At each end of our robot a small unit looks out of a pocket in the plastic skirt: a docking sensor at the nose, a charge socket at the tail. Both have the same base. Design one bracket that hangs either of them under the scanner's tray.

Datum: the scanner's centre, y outward, depth measured down from the tray's underside.

The scanner's four M5 screws come up from below at x ±22, y ±14 and can hold the bracket too. The tray ends at y 33. The unit's base is 58 x 52, centred at y 64, and sits at depth 45, with M3 screws at x ±24, y 86. Its lead goes back inward through an 18 mm grommet at depth 25. The opening in the skirt is 72 wide and reaches down to depth 49.

A charger's plug is pushed in by hand; allow 100 N downward at y 90. That makes 120 brackets a year.

The unit sits lower and further out than the screws that hold it, so the bracket is a Z: a flange under the tray, a web at the tray's end and a lower flange for the unit. Two bends in laser-cut 3 mm S235 make it, and zinc plating protects it.

It is 64 mm wide, which leaves 4 mm on each side in the skirt's opening. Its underside is at depth 48 mm, 1 mm above the opening's lower edge. The upper flange uses the scanner's own screws, so it needs no extra holes in the tray. The lower flange is tapped M3, since a loose nut under it would be hard to reach. The web has the 18 mm hole for the grommet.

The hand load bends it most at the outer row of M5 holes: 100 N x 76 mm = 7.6 N m on 53 x 3²/6 = 80 mm³, or 96 MPa. At the grommet's hole it is 83 MPa. Both are well below yield.

The part in OpenSCAD (millimetres):

```openscad
/* Pocket bracket, drawn in its place at the robot's nose: outward is -y and z points up from the floor.
The scanner's centre lies at y = -322, the tray's underside at z = 95. */

$fn = 96;
eps = 0.01;

SIDES = [-1, 1];  // left and right
CLEAR_5 = 5.5;  // clearance hole, ISO 273
DECK_Z = 250;
POCKET_W = 72;
SHEET = 3;
NOSE_FLOOR = 98;
POCKET_HOLE = 18;
POCKET_HOLE_Z = 70;
SCANNER_Y = 322;
SCANNER_SCREWS = [for (a = SIDES, b = SIDES) [a * 22, -SCANNER_Y + b * 14]];
DOCK_Y = 386;
DOCK_Z = 50;
DOCK_WEB = 355;
DOCK_SCREWS = [for (s = SIDES) [s * 24, -408]];

top = NOSE_FLOOR - 1.5 * SHEET;
low = DOCK_Z - SHEET / 2;
web = -DOCK_WEB;

// Points of an arc about c from angle a to angle b.
function arc(c, r, a, b, n = $fn / 4) =
    [for (i = [0:n]) let (w = a + (b - a) * i / n) c + r * [cos(w), sin(w)]];

// Section of sheet t thick, in y and z, bent to the inside radius r.
module strip(t, r) {
    rear = -SCANNER_Y + 24;
    front = -DOCK_Y - 34;
    m = r + t / 2;
    upper = [web + m, top - m];  // centres of the bends
    lower = [web - m, low + m];
    polygon(concat(
        [[rear, top + t / 2]],
        arc(upper, r + t, 90, 180),
        arc(lower, r, 0, -90),
        [[front, low + t / 2], [front, low - t / 2]],
        arc(lower, r + t, -90, 0),
        arc(upper, r, 180, 90),
        [[rear, top - t / 2]]
    ));
}

// Upright cylinders of diameter d at the places.
module holes(places, d) {
    for (p = places)
        translate(p) cylinder(d = d, h = DECK_Z);
}

difference() {
    rotate([90, 0, 90])
        linear_extrude(POCKET_W - 8, center = true)
            strip(SHEET, SHEET);
    holes(SCANNER_SCREWS, CLEAR_5);
    holes(DOCK_SCREWS, 3);
    translate([0, web, POCKET_HOLE_Z])
        rotate([90, 0, 0])
            cylinder(d = POCKET_HOLE, h = SHEET + 2 * eps, center = true);
}
```
